- In the floor of a compressed air filter, a small valve drains water when the line is vented. This part closes it when pressure returns, and takes the push of its opening spring.
- Heights are from the underside of the valve pin's head.
- Pin: upright, brass, Ø2 stem below a head Ø4 × 1 mm. The part must stay on it and let nothing leak between them.
- Lip to close on: round crest, Ø3.8, 1.0 mm below when shut and 2.5 mm below when vented.
- Spring round the lip: outside Ø8.1, wire 0.5 mm, upper end at 2.8 mm. It pushes up with 0.07 to 0.45 N, and water enters between its coils.
- Line pressure of 10 bar, 15 on test, holds the valve shut. A button can lift the pin 0.96 mm against it, with water rushing past.
- 5 to 50 °C, mineral compressor oil.
- Quantity: 30,000 a year.

At 10 bar the lip's 11.3 mm² presses the seal down with 11.3 N, and when the button lifts the pin, the flow tears at its edges. A disc stuck under the head could peel off. This seal therefore encloses the whole head, which also closes any leak path behind it. It is moulded and bonded on the pin in nitrile rubber, which stands mineral oil.

Under the head lies 1.2 mm of rubber, and the lip sinks 0.2 mm into it. The lower part is only 5.6 to 6 mm across. Inside the spring's 7.1 mm bore that leaves over 0.5 mm all round for water to reach the lip.

Above it, a 6.8 mm pilot centres the spring, and a 9 mm brim covers its end coil. The spring gives 0.45 N at most, which a 1.5 mm rubber brim can carry.

The mould parts and is gated at the brim, which keeps flash off the sealing face.

The part in OpenSCAD (millimetres):

```openscad
// Poppet seal. It encloses the poppet's head, so the flow can't strip it and nothing leaks behind it.

$fn = 96;

PLAY = 0.3;  // between moulded pieces
LIP_H = 1.3;
LIP_R = 0.3;
STEM_D = 2;
POPPET_D = 4;  // its head
POPPET_T = 1;
POPPET_R = 0.2;
PAD_D = 5.6;  // nitrile, bonded all round the poppet's head
PAD_T = 1.2;
PAD_H = 4;
BRIM_D = 9;  // the spring's seats
BRIM_T = 1.5;
PILOT_D = 6.8;
eps = 0.01;

function lean(length, angle) = length * tan(angle);

// The arc that rounds corner b, on the way from a to c.
function rounded(a, b, c, radius, steps = 16) =
    let (
        way_in = (b - a) / norm(b - a),
        way_out = (c - b) / norm(c - b),
        turn = atan2(cross(way_in, way_out), way_in * way_out),
        side = sign(turn),
        centre = b - way_in * radius * tan(abs(turn) / 2)
                 + side * radius * [-way_in[1], way_in[0]],
        start = atan2(way_in[1], way_in[0]) - 90 * side
    )
    [for (i = [0:steps])
        let (t = start + turn * i / steps)
        centre + radius * [cos(t), sin(t)]];

function point(corner) = [corner[0], corner[1]];

// An outline to revolve about Z; a corner is [r, z] or [r, z, fillet radius].
module half_section(corners) {
    n = len(corners);
    polygon([for (i = [0:n - 1])
        each len(corners[i]) == 3
            ? rounded(point(corners[(i + n - 1) % n]), point(corners[i]),
                      point(corners[(i + 1) % n]), corners[i][2])
            : [point(corners[i])]]);
}

// The poppet's head and the top of its stem; the origin is in the face of its seal.
module poppet() {
    rotate_extrude()
        half_section([
            [0, -eps],
            [STEM_D / 2, -eps],
            [STEM_D / 2, PAD_T, POPPET_R],
            [POPPET_D / 2, PAD_T, POPPET_R],
            [POPPET_D / 2, PAD_T + POPPET_T, POPPET_R],
            [0, PAD_T + POPPET_T]
        ]);
}

top = PAD_H + BRIM_T;
pilot_at = PAD_H - LIP_H / 2;

module seal() {
    difference() {
        rotate_extrude()
            half_section([
                [0, 0],
                [PAD_D / 2, 0, LIP_R],
                [PAD_D / 2 + lean(pilot_at, 3), pilot_at - PLAY],
                [PILOT_D / 2, pilot_at],
                [PILOT_D / 2, PAD_H],
                [BRIM_D / 2, PAD_H],
                [BRIM_D / 2, top, 0.5],
                [0, top]
            ]);
        poppet();
    }
}

seal();
```
